A robot's buzzer and loudspeaker sit behind a 3 mm mounting plate and must be heard through the dark face in front of it. This piece, 80 a year, leads the sound from plate to face and keeps fingers out. From the centre of the plate's oval opening, the plate has 3.4 mm holes at 42 mm to each side and 22 mm up and down. Tapping screws of 2.9 × 13 mm come through them from behind, after passing the sounder's own 3 mm flange. The outside of the face lies 27 mm in front of the plate; its oval opening is about 96 × 48 mm, centred on the same axis. People can touch the front; the air is dry and indoors.

A short oval horn fills the opening with about 1 mm of room round it. It stands 29 mm high, 2 mm proud of the face, and its rim is rounded by 2 mm for hands. The wall is 5 mm thick, which leaves room for that rounding on both edges.

The grille is 2 mm thick and sunk 6 mm below the rim. It has 21 holes of 3.5 mm, too small for a finger.

At the back, a flange of 96 × 56 mm, 3 mm thick, rests on the plate. Four bosses, 8 mm across and 11 mm high, take the screws. After 6 mm of sounder flange and plate, 7 mm of thread is left, in holes 9.5 mm deep. The grille closes the horn between two cavities, so it is printed in PA12 powder as one piece.

The model, in CadQuery:

```python
"""Sound port. An oval horn with a rounded rim and a sunk, pierced grille."""

import math

import cadquery as cq

WALL = 3
PORT_SIZE = (96, 46)
CAMERA_PLATE_DEEP = 30
PILOT = 2.3


def square(pitch, across=None):
    """Four places, centred on the origin."""
    return [(i * pitch / 2, j * (across or pitch) / 2) for i in (-1, 1) for j in (-1, 1)]


def port_outline(grow):
    """An oval of four arcs."""
    a, b = PORT_SIZE[0] / 2 + 8, PORT_SIZE[1] / 2
    end = 14  # radius of the two ends
    side = (a**2 + b**2) / (2 * b)  # radius of the two long sides
    drop = side - b  # from the x axis to the centre of a long side
    centre = math.sqrt((side - end) ** 2 - drop**2)  # from the y axis to the centre of an end

    # where the long sides run into the ends
    x = centre * (side + grow) / (side - end)
    y = drop * (end + grow) / (side - end)
    tip = centre + end + grow
    return (
        cq.Workplane("XY")
        .moveTo(-x, y)
        .threePointArc((0, b + grow), (x, y))
        .threePointArc((tip, 0), (x, -y))
        .threePointArc((0, -b - grow), (-x, -y))
        .threePointArc((-tip, 0), (-x, y))
        .close()
    )


FACE_FRONT = CAMERA_PLATE_DEEP - WALL  # from the camera plate to the outside of the face
PORT_HOLES = square(84, 44)
GRILLE_HOLES = [(8 * i + 4 * (j % 2), 8 * j) for j in (-1, 0, 1) for i in range(-4 + abs(j), 5 - 2 * abs(j))]

horn = (
    port_outline(0)
    .extrude(FACE_FRONT + 2)
    .cut(port_outline(-5).extrude(FACE_FRONT - 6))
    .cut(port_outline(-5).extrude(6).translate((0, 0, FACE_FRONT - 4)))
    .faces(">Z")
    .edges()
    .fillet(2)
)

flange = (
    cq.Workplane("XY")
    .rect(96, 56)
    .extrude(3)
    .edges("|Z")
    .fillet(6)
    .cut(port_outline(-2).extrude(3))
)

bosses = cq.Workplane("XY").pushPoints(PORT_HOLES).circle(8 / 2).extrude(11)
pilots = cq.Workplane("XY").pushPoints(PORT_HOLES).circle(PILOT / 2).extrude(9.5)
grille = (
    cq.Workplane("XY", origin=(0, 0, FACE_FRONT - 4))
    .pushPoints(GRILLE_HOLES)
    .circle(3.5 / 2)
    .extrude(-2)
)

result = horn.union(flange).union(bosses).cut(pilots).cut(grille)
```
